An outdoor 38 kV current-limiting fuse has two sand-filled barrels in parallel, their axes 91.5 mm apart. Design the insulating body that joins the two metal ferrules of one barrel.

Heights count from the barrel's lower end.

- Ferrules: 73.8 mm bore, mouths at 75.5 and 708.5 mm. Inside each is a 45° conical shoulder, 68 mm in diameter at 12.95 and 771.05 mm. The body must centre on these shoulders and join gas-tight.
- A wound core with end plates 57 mm across passes through it at assembly.
- Heat: 120 W a barrel in 40 °C air.
- Once the fuse has blown, 38 kV stands between the ferrules until it is pulled.
- Crews may pull at mid-length with 250 N, while the ferrules are held at 38 and 746 mm.
- A 13 kA fault must vent nothing.
- Rain, sun and heavy pollution.
- 1,000 a year.

The body has to insulate, stay sealed and bear heat, so I chose glass and epoxy wound on a mandrel. It is painted against sun and rain, except where it is bonded.

The 69.8 mm outside leaves 2 mm all round in the ferrule for poured epoxy. A 1.5 mm bevel at each end sits on the ferrule's 45° shoulder, where it centres the tube and dams the epoxy. Those two seats set the length at 759.3 mm.

The 3 mm wall leaves a 63.8 mm bore, so the 57 mm end plates pass with 3.4 mm a side. Pulling is a light load: 250 N × 708 mm / 4 over 10,080 mm³ is 4.4 MPa. Whether the wall holds a 13 kA fault's pressure needs a test.

The sheds described below leave 633 − 18 × 4 = 561 mm of the tube bare, or π × 0.0698 × 0.561 = 0.123 m². At an assumed 13 W/m²K, and with nothing counted for the sheds' own faces, 120 W heats it by 75 K, to 115 °C. The winding bears 155 °C, and silicone rubber 180 °C.

A plain tube is too short in creepage: heavy pollution asks for 25 mm per kV of rated voltage, or 950 mm, and the plain surface between the ferrules has 633 mm, 317 mm too little. So the tube carries 18 silicone rubber sheds, 88 mm in diameter and 4 mm thick, bonded on at 30 mm pitch, nine on either side of a 110 mm gap at mid-length, where crews grip the tube. That takes 2 × 244 + 110 = 598 of the 633 mm. Both faces of a shed slope 15° down to its rim, so that rain runs off, and the tube must therefore go in the right way up. Each shed adds 2 × 9.1 / cos 15° = 18.84 mm, which brings the creepage to 972 mm, and 3.5 mm stays free between the sheds of the two barrels.

Silicone adhesive bonds each shed all the way round, because leakage current would pass through any gap beneath it. This is done before the tube goes into the ferrules, with the tube's ends masked, since traces of silicone would keep the poured epoxy from sticking.

The part in FreeCAD (millimetres):

```python
"""Fuse tube. Z counts from its own lower end, 12.35 mm above the barrel's lower end."""

import math

import FreeCAD as App
import Part
from FreeCAD import Vector

FUSE_L, TUBE_D = 784, 69.8
LID_T = 4
FERRULE_NECK = 65
SHOULDER = 6
FERRULE_T = 1.2
TUBE_WALL, TUBE_BEVEL = 3, 1.5  # the bevel seats in the ferrule's 45 degree shoulder and dams the epoxy
SHEDS, SHED_D, SHED_T, SHED_PITCH = 18, 88, 4, 30  # silicone rubber, bonded on
SHED_DROOP = 15  # degrees that both faces of a shed slope down to its rim
GRIP_L = 110  # bare tube at mid-length, where crews grip it
TUBE_START = LID_T + SHOULDER + (TUBE_D - FERRULE_NECK + FERRULE_T) / 2 + FERRULE_T / math.sqrt(2) - TUBE_BEVEL
TUBE_L = FUSE_L - 2 * TUBE_START

tube = Part.makeCylinder(TUBE_D / 2, TUBE_L)
tube = tube.makeChamfer(TUBE_BEVEL, [e for e in tube.Edges if isinstance(e.Curve, Part.Circle)])
tube = tube.cut(Part.makeCylinder(TUBE_D / 2 - TUBE_WALL, TUBE_L + 2, Vector(0, 0, -1)))

# The sheds are drawn half-way into the wall, so that they and the tube make one solid
root, rim = (TUBE_D - TUBE_WALL) / 2, SHED_D / 2
slope = math.tan(math.radians(SHED_DROOP))
for k in range(SHEDS // 2):
    away = GRIP_L / 2 + k * SHED_PITCH
    for foot in (TUBE_L / 2 - away - SHED_T, TUBE_L / 2 + away):  # where a shed's underside meets the tube
        high, low = foot + (TUBE_D / 2 - root) * slope, foot - (rim - TUBE_D / 2) * slope
        corners = [(root, high), (rim, low), (rim, low + SHED_T), (root, high + SHED_T), (root, high)]
        section = Part.Face(Part.makePolygon([Vector(x, 0, z) for x, z in corners]))
        tube = tube.fuse(section.revolve(Vector(0, 0, 0), Vector(0, 0, 1), 360))

result = tube
Part.show(result)
```
